This swivelling shoulder bracket carries a robot arm of 220 kg payload in a weld shop; 400 are needed a year. Heights are from the floor, x runs forward and y sideways from the swivel axis, in mm. Below is the swivel reducer: body 370, top of its 440 flange at 260, sixteen M16 on 408. The shoulder reducer lies along y at x 310, height 630: body 328, flange seat at y 100, twenty-four M12 on 350. Its motor's face is at y 204; the swivel motor stands at height 400, 162 off the axis (both 114.3 pilot, four M12 on 200). A gas spring pushes with 32 kN on a 40 pin at x −201, height 464, through a 70 wide eye centred at y −115. A 108 cable sleeve rises on the axis, a tipping stop pin stands at radius 260, and two buffers and two cable plates bolt on. Starts tilt the swivel joint with 28 kN m.

Two reducers, two motors and a spring pivot must keep their places under 28 kN m, so I make one piece of ductile iron. It is sand-cast skirt down, with cheek cores round the upright and the clevis, and machined from all sides. A weldment would need a jig and stress relief 400 times a year.

A round drum closes over the swivel reducer. From it a leg rises to a deep cup round the shoulder reducer, which overhangs by 310 mm. The leg, 72 mm thick, carries that overhang down into the drum. Two gussets, each 48 mm wide, run sideways from it onto the drum and keep it from leaning when the swivel starts and stops.

At the tail, two ears hold the spring's pin in double shear. Their bosses are faced to the 70 mm gap, so only small rings need milling. Inside the drum a 28 mm wide rib meets the stop pin.

The shoulder motor's four M12 holes are 31 mm deep to the drill's tip. Through a 30 mm wall they would break into the reducer's grease by about 1 mm, so I make the wall 34 mm thick there. That leaves 2.7 mm of iron under each tip, and the reducer still turns 3 mm clear of the wall.

The buffers sit on two blocks cast onto the upright. An ear with a 30 mm eye above the shoulder takes the hoist, but never alone. The casting weighs about 200 kg and its centre of mass lies some 370 mm to the side of the eye, so on this ear alone it would swing out and hang about 40° askew. Lift it with a three-leg sling, its legs set to hold the piece level: the other two go to a 40 mm bar in the bores of the spring's ears and to an M12 eyebolt in the swivel motor's face.

CAD program (FreeCAD, mm):

```python
"""Turntable."""

import math
import FreeCAD as App
import Part
from FreeCAD import Vector

X, Y, Z = Vector(1, 0, 0), Vector(0, 1, 0), Vector(0, 0, 1)
SHOULDER_X, SHOULDER_Z = 310, 630
SHOULDER = Vector(SHOULDER_X, 0, SHOULDER_Z)
PITCH = {3: 0.5, 4: 0.7, 5: 0.8, 6: 1, 8: 1.25, 10: 1.5, 12: 1.75, 16: 2}
SWIVEL_UNIT = dict(body_d=370, length=125, front=55, flange=30, case_pcd=408, case_n=16, case_screw=16)  # carries the whole arm: its weight and the shoulder's starts and stops tilt it
SHOULDER_UNIT = dict(flange_d=370, body_d=328, length=140, front=45, flange=30, case_pcd=350, case_n=24, case_screw=12)  # gas spring, load and a full-torque swing tilt it with 15000
MAIN_MOTOR = dict(pilot_d=114.3, pcd=200, screw=12)  # 5.9 kW at 1500 rpm; 4000 rpm at most
INPUT_SEAL = dict(d=80, width=10)
CENTRE_GEAR = dict(module=3, teeth=84)
SWIVEL_PINION = dict(module=3, teeth=24)
SWIVEL_Z = 175
ZERO_ANGLE = -14
SKIRT_Z, DECK_Z, PAD_Z, SWIVEL_MOTOR_Z = 240, 365, 370, 400
DRUM = [(0, SKIRT_Z), (316, SKIRT_Z), (315, 278), (309, 284), (307, 338, 18), (262, DECK_Z, 40), (0, DECK_Z)]
DRUM_ROOM = [(226, SKIRT_Z - 4), (296, SKIRT_Z - 4), (291, 326, 12), (258, 346, 12), (226, 346, 12)]
GEAR_ROOM = [(0, SKIRT_Z - 4), (230, SKIRT_Z - 4), (230, 257), (182, 257), (182, 304), (135, 304), (135, 343, 4), (51, 343), (51, 380), (0, 380)]
SWIVEL_MOTOR_ANGLE = 112.5
SHOULDER_Y, SHOULDER_MOTOR_Y, SHOULDER_R, RIM_R = 25, 204, 200, 218
UPRIGHT = [(0, 84), (SHOULDER_R, 84, 4), (SHOULDER_R, 134, 10), (RIM_R, 150, 14), (RIM_R, 184, 14), (168, 195, 20), (124, SHOULDER_MOTOR_Y), (0, SHOULDER_MOTOR_Y)]
UPRIGHT_ROOM = [(0, 70), (189, 70), (188, 97), (161, 97), (161, 168, 5), (36, 172), (36, 212), (0, 212)]  # leaves a wall that the motor's screw holes don't pierce
CLIP_PAD = (84, 112, 616, 668)  # for the clip of the motor cables
HEEL_X = 22  # the leg flares back to the motor's pad
UPRIGHT_LEG, LEG_Y = [(HEEL_X, 350), (75, 440, 150), (110, 640), (310, 630), (440, 470), (330, 420, 80), (262, 350, 40), (235, 300), (200, 300)], (102, 174)
GUSSET, GUSSET_X, GUSSET_W = [(-20, DECK_Z - 8), (-20, 336), (110, 336), (110, 450), (88, 425), (64, 386, 60)], (120, 226), 48  # as wide as the swivel's starts and stops ask
LIFTING_EAR, EAR_EYE = [(300, 800), (345, 862, 30), (470, 892, 45), (508, 800, 30), (480, 720)], (452, 838)
STOP_BLOCK, STOP_WINDOW = [(380, 500), (372, 432, 14), (496, 440, 14), (504, 464), (471, 532), (440, 560)], [(428, 448, 6), (474, 452, 6), (462, 489, 6), (434, 469, 6)]
STOP_FACE = (484, 501)
STOP_TILT = 26
STOP_Y = 107
PAD_D = 40
STOP_BEAM = [(262, 400, 10), (400, 434, 10), (400, 480, 10), (262, 460, 10)]
REAR_BLOCK, REAR_FACE, REAR_TILT = [(176, 749), (127, 799.7, 6), (96, 770, 20), (108, 600), (160, 600)], (146, 780), 44
GAS_Y, GAS_PIVOT = -115, (-201, 464)
PIN_D, PIN_L, FORK_Y, FORK_GAP = 40, 145, -200, 76
FORK_BOSS, FORK_CAST, FORK_FACED = 56, 64, 70  # bosses in the forks, and the gap between them as cast and as faced
CLEVIS = [(-236, 330), (-256, 420, 40), (-256, 520, 30), (-146, 520, 30), (-140, 420, 60), (-80, 350), (-80, 330)]
SIDE_PAD_Y = -322


def facing(out, at=Vector(0, 0, 0), turned=0):
    """The plane through a point that looks along out, turned about it."""
    x = Y if abs(out.x) > 0.8 else X
    return App.Placement(at, App.Rotation(x, out.cross(x), out, "ZXY") * App.Rotation(Z, turned))


def offset(plane, distance):
    return plane * App.Placement(Vector(0, 0, distance), App.Rotation())


def normal(plane):
    return plane.Rotation.multVec(Z)


def polar(radius, angle):
    return radius * math.cos(math.radians(angle)), radius * math.sin(math.radians(angle))


def circle_of(plane, pcd, count, first=None):
    first = 180 / count if first is None else first
    return [plane.multVec(Vector(*polar(pcd / 2, first + 360 * k / count), 0)) for k in range(count)]


def corners_of(plane, size):
    return [plane.multVec(Vector(i * size[0] / 2, j * size[1] / 2, 0)) for i in (-1, 1) for j in (-1, 1)]


def outline(corners, plane=App.Placement()):
    """A closed face through corners (x, y) or (x, y, radius)."""
    points = [Vector(c[0], c[1], 0) for c in corners]
    bends = []
    for i, c in enumerate(corners):
        p = points[i]
        if len(c) > 2:
            a = (points[i - 1] - p).normalize()
            b = (points[(i + 1) % len(points)] - p).normalize()
            half = a.getAngle(b) / 2
            reach = c[2] / math.tan(half)
            middle = p + (a + b).normalize() * (c[2] / math.sin(half) - c[2])
            bends.append((p + a * reach, middle, p + b * reach))
        else:
            bends.append((p,))
    edges = []
    for i, bend in enumerate(bends):
        if len(bend) == 3:
            edges.append(Part.Arc(*bend).toShape())
        start, end = bend[-1], bends[(i + 1) % len(bends)][0]
        if (end - start).Length > 1e-6:
            edges.append(Part.LineSegment(start, end).toShape())
    return Part.Face(Part.Wire(edges)).transformed(plane.toMatrix())


def oblong(x0, x1, y0, y1, radius):
    return [(x0, y0, radius), (x1, y0, radius), (x1, y1, radius), (x0, y1, radius)]


def turn(profile, plane=App.Placement()):
    """Revolves a profile of (radius, height) about the plane's normal."""
    face = outline(profile, App.Placement(Vector(0, 0, 0), App.Rotation(X, 90)))
    return face.revolve(Vector(0, 0, 0), Z, 360).transformed(plane.toMatrix())


def rod(d, start, end, plane=App.Placement()):
    base = plane.multVec(Vector(0, 0, min(start, end)))
    return Part.makeCylinder(d / 2, abs(end - start), base, normal(plane))


def rib(corners, y0, y1, edge=0):
    """Extrudes an outline of (x, z) from y0 to y1, with its edges rounded if need be."""
    prism = outline(corners, App.Placement(Vector(0, y0, 0), App.Rotation(X, 90))).extrude(Y * (y1 - y0))
    if edge:
        middle, reach = (y0 + y1) / 2, (y1 - y0) / 2
        prism = prism.makeFillet(edge, [e for e in prism.Edges if abs(e.CenterOfMass.y - middle) > reach - 0.01])
    return prism


def pad(corners, z0, z1):
    """Extrudes an outline of (x, y) up from z0 to z1."""
    return outline(corners, App.Placement(Vector(0, 0, z0), App.Rotation())).extrude(Z * (z1 - z0))


def loft(faces):
    return Part.makeLoft([f.OuterWire for f in faces], True, True)


def drafted_pad(x0, x1, y0, y1, radius, z0, z1, taper):
    """An oblong pad that narrows upward from z0 to z1."""
    t = (z1 - z0) * math.tan(math.radians(taper))
    return loft([outline(oblong(x0, x1, y0, y1, radius), facing(Z, Vector(0, 0, z0))),
                 outline(oblong(x0 + t, x1 - t, y0 + t, y1 - t, radius - t), facing(Z, Vector(0, 0, z1)))])


def fuse_all(shape, others):
    for other in others:
        shape = shape.fuse(other)
    return shape.removeSplitter()


def drill_size(d, kind):
    return round(d - PITCH[d] + 0.01, 1) if kind == "tapped" else d - 0.2


def drill_depth(d, depth, kind):
    """How deep the full diameter of the drill goes under a blind thread or a reamed hole."""
    return depth + (3 * PITCH[d] if kind == "tapped" else 0.5)


def seat(plane, d, depth, lead=1):
    r = d / 2
    return [turn([(0, 0), *([(r + lead, 0)] if lead else []), (r, -lead), (r, -depth), (0, -depth)], plane)]


def holes(out, points, d, depth, kind="tapped"):
    r = d / 2
    if kind in ("tapped", "reamed"):
        core, deep = drill_size(d, kind) / 2, drill_depth(d, depth, kind)
        above = 1 if kind == "reamed" else 0
        cutter = turn([(0, above), (r, above), (r, -depth), (core, -depth), (core, -deep), (0, -deep - 0.6 * core)])
    else:
        cutter = rod(d, -depth, 0)
    return [cutter.transformed(facing(out, p).toMatrix()) for p in points]


def machine(shape, *features):
    for cutters in features:
        shape = shape.cut(cutters)
    return shape


def case_plane(unit, face):
    return offset(face, -unit["front"] - unit["flange"])


def case_holes(unit, face, depth):
    return holes(normal(face), circle_of(case_plane(unit, face), unit["case_pcd"], unit["case_n"]), unit["case_screw"], depth)


def heading(angle):
    """A direction in the plane of the arm, from +x toward +z."""
    x, z = polar(1, angle)
    return Vector(x, 0, z)


def pad_hole(plane):
    return holes(normal(plane), [plane.Base], 8, 16)


def motor_holes(motor, face, depth):
    return holes(normal(face), circle_of(face, motor["pcd"], 4), motor["screw"], depth)


def pitch_r(gear):
    return gear["module"] * gear["teeth"] / 2


SWIVEL_FACE = facing(-Z, Vector(0, 0, SWIVEL_Z))
SHOULDER_FACE = facing(-Y, Vector(SHOULDER_X, SHOULDER_Y, SHOULDER_Z))
SHOULDER_AXIS = facing(Y, SHOULDER)
SWIVEL_MOTOR_AT = polar(pitch_r(CENTRE_GEAR) + pitch_r(SWIVEL_PINION), SWIVEL_MOTOR_ANGLE)
MOTOR_FACE = {"swivel": facing(Z, Vector(*SWIVEL_MOTOR_AT, SWIVEL_MOTOR_Z)), "shoulder": offset(SHOULDER_AXIS, SHOULDER_MOTOR_Y)}
ZERO = facing(Z, turned=ZERO_ANGLE)
SWIVEL_SEAT_PLANE = case_plane(SWIVEL_UNIT, SWIVEL_FACE)
SHOULDER_SEAT_PLANE = case_plane(SHOULDER_UNIT, SHOULDER_FACE)
SHOULDER_SEAT = seat(SHOULDER_SEAT_PLANE, SHOULDER_UNIT["body_d"], SHOULDER_UNIT["length"] - SHOULDER_UNIT["front"] - SHOULDER_UNIT["flange"] + 2)
SHOULDER_RECESS = seat(offset(SHOULDER_SEAT_PLANE, 16), SHOULDER_UNIT["flange_d"] + 6, 16, 0)
SLEEVE_PLANE = facing(Z, Vector(0, 0, PAD_Z))
SLEEVE_SEAT = seat(SLEEVE_PLANE, 108, 28)
SLEEVE_HOLES = holes(Z, circle_of(SLEEVE_PLANE, 122, 3, 50), 5, 13)
TAIL_HOLES = holes(Z, [Vector(x, y, PAD_Z) for x, y in ((-172, -12), (-172, 48), (-206, 48))], 8, 20)
LEG_CLIP_HOLE = holes(-X, [Vector(CLIP_PAD[0], 126, SHOULDER_Z)], 6, 16)
SIDE_HOLES = holes(-Y, [Vector(x, SIDE_PAD_Y, z) for x, z in ((-55, 270), (15, 270), (-20, 305))], 8, 20)
PIVOT_FACE = facing(-Y, Vector(GAS_PIVOT[0], FORK_Y, GAS_PIVOT[1]))
KEEPER_HOLES = holes(-Y, corners_of(PIVOT_FACE, (44, 70)), 8, 20)
STOP_PLANES = [facing(heading(tilt), Vector(x, STOP_Y, z)) for (x, z), tilt in ((STOP_FACE, STOP_TILT), (REAR_FACE, REAR_TILT))]
SWIVEL_GREASE_AT = Vector(95, -40, PAD_Z)
GREASE = {"swivel": holes(Z, [SWIVEL_GREASE_AT], 10, 28, "threaded"),
          "shoulder": holes(Y, circle_of(MOTOR_FACE["shoulder"], 206, 1, -90), 10, 38, "threaded")}
GAUGE = [holes(out, [at], 6, 6, "reamed") for out, at in (
    (ZERO.Rotation.multVec(X), ZERO.multVec(Vector(325, 0, 262))), (X, Vector(SHOULDER_X + SHOULDER_R, 116, SHOULDER_Z)))]
SLEEVE_RELIEF_D = 134


def fork_bosses(face):
    return [rod(FORK_BOSS, side * FORK_CAST / 2, side * (FORK_GAP / 2 + 6), offset(face, FORK_Y - GAS_Y)) for side in (-1, 1)]


def fork_faces(face):
    return seat(offset(face, FORK_Y - GAS_Y + FORK_FACED / 2), FORK_BOSS + 2, FORK_FACED, 0)


def turntable_skin():
    mx, my = SWIVEL_MOTOR_AT
    skin = fuse_all(turn(DRUM, ZERO), [
        turn(UPRIGHT, facing(Y, SHOULDER, 135)),
        rib(UPRIGHT_LEG, *LEG_Y, edge=12),
        rib(LIFTING_EAR, 142, 178, edge=9),
        rib(STOP_BLOCK, 86, 160, edge=4),
        rib(STOP_BEAM, 104, 156, edge=6),
        rib(REAR_BLOCK, 86, 146, edge=4),
        rib(oblong(*CLIP_PAD, 4), 112, 140),
    ])
    for plane in STOP_PLANES:
        skin = skin.cut(rod(PAD_D + 2, 0, 6, plane))
    more = [outline(GUSSET, facing(X, Vector(x, 0, 0))).extrude(X * GUSSET_W) for x in GUSSET_X]  # gussets under the reducer
    more += [
        rib(CLEVIS, FORK_Y, GAS_Y - FORK_GAP / 2, edge=5),
        rib(CLEVIS, GAS_Y + FORK_GAP / 2, -36, edge=5),
        *fork_bosses(PIVOT_FACE),
        drafted_pad(mx - 92, mx + 92, my - 92, my + 92, 20, 340, SWIVEL_MOTOR_Z, 2),
        drafted_pad(-225, -152, -30, 68, 10, 350, PAD_Z, 3),
        pad(oblong(-78, 38, SIDE_PAD_Y, -280, 4), SKIRT_Z, 324),
    ]
    for at, d in ((Vector(0, 0, 0), SLEEVE_RELIEF_D - 1), (SWIVEL_GREASE_AT, 30)):
        more.append(turn([(0, 355), (d / 2 + 3, 355), (d / 2, PAD_Z), (0, PAD_Z)], facing(Z, Vector(at.x, at.y, 0))))
    more.append(loft([outline(oblong(270, out, -w, w, 6), offset(ZERO, z)) for out, w, z in ((326, 26, SKIRT_Z), (321, 22, 352))]))  # lug for the zero mark
    return fuse_all(skin, more)


def turntable_rooms():
    under = turn(DRUM_ROOM, ZERO)
    under = under.cut(pad(oblong(-78, 38, SIDE_PAD_Y, -284, 4), SKIRT_Z, 350))
    under = under.cut(outline(oblong(-304, -234, -14, 14, 3), offset(ZERO, SKIRT_Z + 4)).extrude(Z * (DECK_Z - SKIRT_Z)))  # the rib that meets the stop pin
    under = fuse_all(under, [
        turn(GEAR_ROOM, facing(Z, turned=SWIVEL_MOTOR_ANGLE)),
        rod(94, 300, SWIVEL_MOTOR_Z + 8, facing(Z, Vector(*SWIVEL_MOTOR_AT, 0))),
    ])
    upright = [
        turn(UPRIGHT_ROOM, SHOULDER_AXIS),
        rod(30, 140, 184, facing(Y, Vector(EAR_EYE[0], 0, EAR_EYE[1]))),
        rib(STOP_WINDOW, 80, 120),
    ]
    return [under, *upright]


def input_seats(axis):
    """The motor's pilot and the lip seal's seat behind a main reducer"""
    return [seat(MOTOR_FACE[axis], MAIN_MOTOR["pilot_d"], 10), seat(offset(MOTOR_FACE[axis], -10), INPUT_SEAL["d"], INPUT_SEAL["width"] + 1)]


SWIVEL_MOTOR_SEAT = seat(MOTOR_FACE["swivel"], MAIN_MOTOR["pilot_d"], 6)
SLEEVE_RELIEF = seat(facing(Z, Vector(0, 0, SWIVEL_MOTOR_Z)), SLEEVE_RELIEF_D, SWIVEL_MOTOR_Z - PAD_Z, 0)

turntable = turntable_skin()
for room in turntable_rooms():
    turntable = turntable.cut(room)
turntable = machine(turntable, seat(offset(SWIVEL_SEAT_PLANE, 3), 462, 3, 0), seat(SWIVEL_SEAT_PLANE, SWIVEL_UNIT["body_d"], 44), case_holes(SWIVEL_UNIT, SWIVEL_FACE, 29))
turntable = machine(turntable, SHOULDER_RECESS, SHOULDER_SEAT, case_holes(SHOULDER_UNIT, SHOULDER_FACE, 23))
turntable = machine(turntable, *input_seats("shoulder"), motor_holes(MAIN_MOTOR, MOTOR_FACE["shoulder"], 23), GREASE["shoulder"])
turntable = machine(turntable, SWIVEL_MOTOR_SEAT, motor_holes(MAIN_MOTOR, MOTOR_FACE["swivel"], 23), SLEEVE_RELIEF, SLEEVE_SEAT, SLEEVE_HOLES, TAIL_HOLES, LEG_CLIP_HOLE, GREASE["swivel"])
turntable = machine(turntable, seat(PIVOT_FACE, PIN_D, PIN_L), fork_faces(PIVOT_FACE), KEEPER_HOLES, SIDE_HOLES, *map(pad_hole, STOP_PLANES), *GAUGE)

result = turntable.removeSplitter()
Part.show(result)
```
